Each cutter of a saw chain is located by a small finger that drops behind it under its own weight. The chain is then pulled back against the finger's tip, normally gently, at worst with 100 N along its length.

The finger hinges on a 5 mm steel pin, with 9.4 mm between the pin's head and a clip. Measured from the pin's axis, the tip must reach 51 mm. A grinding wheel works just ahead of the cutter, and behind a worn cutter the last few millimetres of finger come close to it, so anything wider than 4 mm at the tip is at risk. Grinding dust falls on the hinge all day and there is no oil. 50,000 a year.

A strip of 2 mm steel does it all: curled at one end for the hinge, straight to the tip. It comes off a progressive die in DC01, soft enough to curl, and is zinc plated.

The strip is 9 mm wide, which leaves 0.2 mm each side on the pin. That doesn't keep the finger from rocking; a close eye does. With 0.4 mm of play round the pin, over 9 mm of eye, the tip would sway 0.4 / 9 × 51 = 2.3 mm each way, more than the wheel allows at any width. So the eye is curled through 290° and sized over a mandrel to 5.1 mm inside, and the tip sways 0.1 / 9 × 51 = 0.6 mm each way.

The tongue leaves the eye at its top, so its middle runs 3.55 mm off the pin's axis. At 100 N that bends it with 355 N mm, or 355 / 6 = 59 MPa, well under this steel's yield.

Over the last 8 mm it tapers to 2 mm, to stay clear of the wheel. With the sway and the 0.2 mm at the sides the tip keeps within 2 + 2 × 0.8 = 3.6 mm, where 4 mm is safe; a tip of 3.2 mm would range over 4.8 mm. It still has 4 mm² of section, about 25 MPa at 100 N.

At 0.14 mm of play the tip just fills its 4 mm: 2 + 2 × (0.14 / 9 × 51 + 0.2) = 4.0 mm. So the plated eye is held between 5.06 and 5.12 mm, and the pin's designer is asked for no less than 4.98 mm over the zinc. Whether so close an eye still falls freely with dust in it has to be tried. So has how soon the dust wears the hinge past 0.14 mm, for an eye and a pin at these limits have nothing left for wear.

CAD program (FreeCAD, mm):

```python
"""Pawl. The eye is at the origin, the tongue runs from its top toward +x."""

import FreeCAD as App
import Part
from FreeCAD import Vector

PAWL_T = 2
PAWL_W = 9
PAWL_L = 51
PAWL_PIN = 5
PAWL_CURL = 290
PAWL_TIP, PAWL_TAPER = 2, 8  # narrowed because the wheel comes close behind a worn cutter
PAWL_PLAY = 0.05  # all round the pin; a looser eye lets the tip sway into the wheel
PAWL_EYE = PAWL_PIN / 2 + PAWL_PLAY

section = Part.Face(Part.makePolygon([
    Vector(0, PAWL_EYE, 0),
    Vector(0, PAWL_EYE, PAWL_W),
    Vector(0, PAWL_EYE + PAWL_T, PAWL_W),
    Vector(0, PAWL_EYE + PAWL_T, 0),
    Vector(0, PAWL_EYE, 0),
]))
pawl = section.revolve(Vector(0, 0, 0), Vector(0, 0, 1), PAWL_CURL)

side = (PAWL_W - PAWL_TIP) / 2
tongue = [(0, 0), (PAWL_L - PAWL_TAPER, 0), (PAWL_L, side), (PAWL_L, PAWL_W - side), (PAWL_L - PAWL_TAPER, PAWL_W), (0, PAWL_W)]
outline = Part.makePolygon([Vector(x, PAWL_EYE, z) for x, z in tongue + tongue[:1]])
pawl = pawl.fuse(Part.Face(outline).extrude(Vector(0, PAWL_T, 0))).removeSplitter()

result = pawl
Part.show(result)
```
